We hang a welding hose on the side of a robot's upper arm, and its holder needs a firm seat. The holder has an M8 stud 7 mm long under a 22 mm round foot, and grips the hose 28 mm above that foot.

What's there to mount on is a cable channel bent from 1.5 mm steel sheet. It is 45 mm wide outside, with rounded edges that leave a flat top 38 mm wide. Motor leads run right behind that sheet, so nothing may come through it.

The hose pulls with up to 100 N, in changing directions as the arm moves. The arm sees spatter and is painted. Make it for 300 robots a year, one on each.

Sheet of 1.5 mm holds barely one turn of an M8 thread and would flex under a pull 28 mm above it. So the thread goes into a small S235 plate, laser-cut, tapped and welded on the channel.

The plate is 38 mm across the channel, the full flat. Its edges end 2 mm short of the channel's two side walls, so the pull reaches those walls and hardly bends the sheet between them. Along the channel 28 mm is enough for the holder's 22 mm foot.

It is 8 mm thick. That gives the stud more than five turns and still ends it 1 mm short of the sheet, so the leads behind are safe. The corners are rounded to 4 mm. The plate is painted together with the channel.

The part in build123d (millimetres):

```python
"""Hose pad."""

import math
from typing import NamedTuple
from build123d import *

PITCH = {3: 0.5, 4: 0.7, 5: 0.8, 6: 1, 8: 1.25, 10: 1.5, 12: 1.75, 16: 2}
TAP_DRILL = {3: 2.5, 4: 3.3, 5: 4.2, 6: 5, 8: 6.8, 10: 8.5, 12: 10.2, 16: 14}
HOSE_PAD_T = 8
CHANNEL_HALF = 21
SIDES = {"+X": (1, 0, 0), "-X": (-1, 0, 0), "+Y": (0, 1, 0), "-Y": (0, -1, 0), "+Z": (0, 0, 1), "-Z": (0, 0, -1)}
UP, DOWN = (Align.CENTER, Align.CENTER, Align.MIN), (Align.CENTER, Align.CENTER, Align.MAX)


def oblong(u0, u1, v0, v1, r=0):
    return [(u0, v0, r), (u1, v0, r), (u1, v1, r), (u0, v1, r)]


def spot(side, level, u=0, v=0):
    """A point of the face that looks to that side: u, v are y, z on an X face, x, z on a Y face and x, y on a Z face."""
    return {"X": (level, u, v), "Y": (u, level, v), "Z": (u, v, level)}[side[1]]


def on(side, level, u=0, v=0, turn=0):
    """A place on that face, with its z looking out."""
    return Plane(spot(side, level, u, v), (0, 1, 0) if side[1] == "X" else (1, 0, 0), SIDES[side]).location * Rot(0, 0, turn)


def sheet_plane(side, level):
    return {"X": Plane.YZ.offset(level), "Y": Plane.XZ.offset(-level), "Z": Plane.XY.offset(level)}[side[1]]


def outline(corners, plane=Plane.XY):
    """A face through corners (u, v) or (u, v, radius)."""
    points, turns = [Vector(*c[:2]) for c in corners], []
    for k, corner in enumerate(corners):
        here, r = points[k], corner[2] if len(corner) > 2 else 0
        back, ahead = (points[k - 1] - here).normalized(), (points[(k + 1) % len(points)] - here).normalized()
        half = math.radians(back.get_angle(ahead)) / 2
        turns.append([here + back * (r / math.tan(half)), here + (back + ahead).normalized() * (r / math.sin(half) - r), here + ahead * (r / math.tan(half))] if r else [here])
    edges = []
    for turn, following in zip(turns, turns[1:] + turns[:1]):
        if len(turn) > 1:
            edges.append(Edge.make_three_point_arc(*turn))
        if (following[0] - turn[-1]).length > 1e-6:
            edges.append(Edge.make_line(turn[-1], following[0]))
    return plane * Face(Wire(edges))


def pad(side, level, corners, height, mode=Mode.ADD):
    """Extrudes an outline from a face: outward, or inward if the height is negative."""
    extrude(outline(corners, sheet_plane(side, level)), height, dir=SIDES[side], mode=mode)


def rounds(side, level, points, d, height, mode=Mode.ADD):
    """Round bosses on a face, or holes in it if the height is negative."""
    with Locations(*[on(side, level, *p) for p in points]):
        Cylinder(d / 2, abs(height), align=UP if height > 0 else DOWN, mode=mode if height > 0 else Mode.SUBTRACT)


class Cut(NamedTuple):
    """A machined feature that starts on the face (side, level)."""
    kind: str
    side: str
    level: float
    points: list
    d: float
    depth: float
    rough: float = 0  # a bore's cored diameter
    lead: float = 0  # and its chamfer


def tapped(side, level, points, size, depth):
    return Cut("tap", side, level, points, size, depth)


def swept(cut):
    """The solids that one feature takes away."""
    if cut.kind in ("face", "pocket", "slot", "slit"):
        return [Solid.extrude(outline(cut.points, sheet_plane(cut.side, cut.level)), Vector(SIDES[cut.side]) * cut.depth)]
    r, floor = cut.d / 2, cut.depth if cut.kind == "spot" else -cut.depth
    wall = [(r + cut.lead, 0), (r, -cut.lead), (r, floor)] if cut.lead else [(r, 0), (r, floor)]
    if cut.kind == "tap":
        wall += [(TAP_DRILL[cut.d] / 2, floor), (TAP_DRILL[cut.d] / 2, floor - 2 * PITCH[cut.d])]
    hole = Solid.revolve(outline([(0, 0), *wall, (0, wall[-1][1])], Plane.XZ), 360, Axis.Z)
    return [on(cut.side, cut.level, *p) * hole for p in cut.points]


def machine(cuts):
    """Takes the machined features out of the part that is being built: faces and bores first, then the holes."""
    for kinds in (("face", "pocket", "slot", "slit"), ("bore",), ("spot", "back", "tap", "ream"), ("drill",)):
        if tools := [solid for cut in cuts if cut.kind in kinds for solid in swept(cut)]:
            add(tools, mode=Mode.SUBTRACT)


def centred(w, h, r=0, at=(0, 0)):
    return oblong(at[0] - w / 2, at[0] + w / 2, at[1] - h / 2, at[1] + h / 2, r)


def through(t, points, size):
    return tapped("+Z", t, points, size, t + 2 * PITCH[size])


HOSE_PAD_CUTS = [through(HOSE_PAD_T, [(0, 0)], 8)]
corners = centred(28, 2 * CHANNEL_HALF - 4, 4)
t = HOSE_PAD_T
holes = ()
windows = ()
cuts = HOSE_PAD_CUTS

with BuildPart() as part:
    pad("+Z", 0, corners, t)
    for d, points in holes:
        rounds("+Z", t, points, d, -t)
    for window in windows:
        pad("+Z", 0, window, t, Mode.SUBTRACT)
    machine(cuts)

result = part.part
```
